Above the drawers of a wooden tea box, a front wall closes the tea compartments. It is 315 mm long, and the drawer openings begin 79 mm below its rim. The datum is the middle of the rim.

At x = ±151 lie the end walls' inner faces, each with a 3 mm tongue, flush with that face, that enters by 2.5 mm from 8 mm down and carries on below this wall. A 4 mm floor enters equally far, its underside 69 mm down. So do three 3 mm dividers above it, at x = 0 and ±76.25. Two posts, 16 mm wide, stand under the wall at x = ±49.83, and their 3 mm thick tongues rise 9.5 mm behind it, flush with its inside.

Outside, a lid catch is held by two 2 mm screws at x = ±9.5, 5 mm down, which reach 5.6 mm into the wood. The catch may pull with 35 N. Yearly need: 20,000.

The catch screws settle the thickness. They reach 5.6 mm in, so a 6.5 mm spruce board keeps 0.9 mm of wood over their points. The board is sawn with its grain lengthwise, and everything inside is routed from one face.

Grooves for end walls, floor and dividers are 3 mm deep, half a millimetre more than their neighbours need, and 0.2 mm wider. The end-wall grooves stop 4 mm below the rim to stay out of sight, and run out at the lower edge, where the tongues carry on.

Each post gets a housing 16.2 mm wide, 10 mm high and 3 mm deep. It takes the whole tongue with 0.5 mm to spare above, so the post's shoulder closes against the wall's lower edge.

The two catch pilots are 1.2 mm wide and 5 mm deep, drilled from outside. They don't break through.

The model, in FreeCAD:

```python
"""Front wall."""

import FreeCAD as App
import Part
from FreeCAD import Vector

WIDTH = 315
CASE_H = 157
BOARD = 6.5  # one planed thickness for walls, posts, sill and drawers
FRONT_H = 79
POST_W = 16
FIT = 0.2  # room for glue across grooves and slots
GROOVE_DEPTH = 3
TONGUE_T = 3  # on the end walls and inner posts
GROOVE_DROP = 4  # the end-wall grooves stop this far under the rim
PANEL_T = 4  # plywood of floor and base
CELL_DEPTH = 65
PLY_T = 3  # plywood of dividers and drawer bottoms
CELLS = 4  # in each of two rows
INNER_W = WIDTH - 2 * BOARD
GROOVE_W = PLY_T + FIT
PANEL_GROOVE_W = PANEL_T + FIT
TONGUE_GROOVE_W = TONGUE_T + FIT
TONGUE_GROOVE_X = INNER_W / 2 + TONGUE_T - TONGUE_GROOVE_W / 2
FLOOR_Z = CASE_H - CELL_DEPTH - PANEL_T
FLOOR_GROOVE_Y = FLOOR_Z + PANEL_GROOVE_W / 2 - CASE_H  # walls are measured from the rim
OPENING_TOP = CASE_H - FRONT_H
GUIDE_H = FLOOR_Z - OPENING_TOP
CELL_PITCH = (INNER_W + PLY_T) / CELLS
DIVIDER_XS = [(i - CELLS / 2) * CELL_PITCH for i in range(1, CELLS)]
DRAWERS = 3
DRAWER_PITCH = (WIDTH - POST_W) / DRAWERS
POST_XS = [-DRAWER_PITCH / 2, DRAWER_PITCH / 2]
LID_T = 8
PILOT_D = 1.2
PILOT_DEPTH = 5  # the screw's point makes its own way
PLATE_HOLES = 19
SNAP = 0.1  # how far the ball stands in the way of the flap's hole; the catch is set from the shut flap
STUD_BALL = 2.4
FLAP_HOLE = 3
FLAP_HOLE_AT = 8.6  # its far rim springs over the ball, and then lies behind it
CATCH_DROP = FLAP_HOLE_AT + FLAP_HOLE / 2 + SNAP - STUD_BALL / 2 - LID_T / 2  # of the stud under the rim
CLASP_SCREW_XS = [-PLATE_HOLES / 2, PLATE_HOLES / 2]
GROOVE_Z = BOARD - GROOVE_DEPTH


def groove(x, y, width, height):
    """A straight groove in the inner face, centred on x and y."""
    return Part.makeBox(width, height, GROOVE_DEPTH, Vector(x - width / 2, y - height / 2, GROOVE_Z))


def tongue_groove(x, height):
    """A groove from the lower edge up to a round end under the rim."""
    r = TONGUE_GROOVE_W / 2
    top = -GROOVE_DROP - r
    a = Vector(x - r, -height, GROOVE_Z)
    b = Vector(x + r, -height, GROOVE_Z)
    c = Vector(x + r, top, GROOVE_Z)
    d = Vector(x - r, top, GROOVE_Z)
    outline = Part.Wire([
        Part.LineSegment(a, b).toShape(),
        Part.LineSegment(b, c).toShape(),
        Part.Arc(c, Vector(x, top + r, GROOVE_Z), d).toShape(),
        Part.LineSegment(d, a).toShape(),
    ])
    return Part.Face(outline).extrude(Vector(0, 0, GROOVE_DEPTH))


def long_wall(height):
    """What front and back share: grooves for end walls, floor and cross dividers."""
    wall = Part.makeBox(WIDTH, height, BOARD, Vector(-WIDTH / 2, -height, 0))
    for x in (-TONGUE_GROOVE_X, TONGUE_GROOVE_X):
        wall = wall.cut(tongue_groove(x, height))
    wall = wall.cut(groove(0, FLOOR_GROOVE_Y, 2 * TONGUE_GROOVE_X, PANEL_GROOVE_W))
    for x in DIVIDER_XS:
        wall = wall.cut(groove(x, FLOOR_GROOVE_Y / 2, GROOVE_W, -FLOOR_GROOVE_Y))
    return wall


wall = long_wall(FRONT_H)
for x in POST_XS:  # housings for the inner posts
    wall = wall.cut(groove(x, -FRONT_H + GUIDE_H / 2, POST_W + FIT, GUIDE_H))
for x in CLASP_SCREW_XS:
    wall = wall.cut(Part.makeCylinder(PILOT_D / 2, PILOT_DEPTH, Vector(x, -CATCH_DROP, 0)))

result = wall.removeSplitter()
Part.show(result)
```
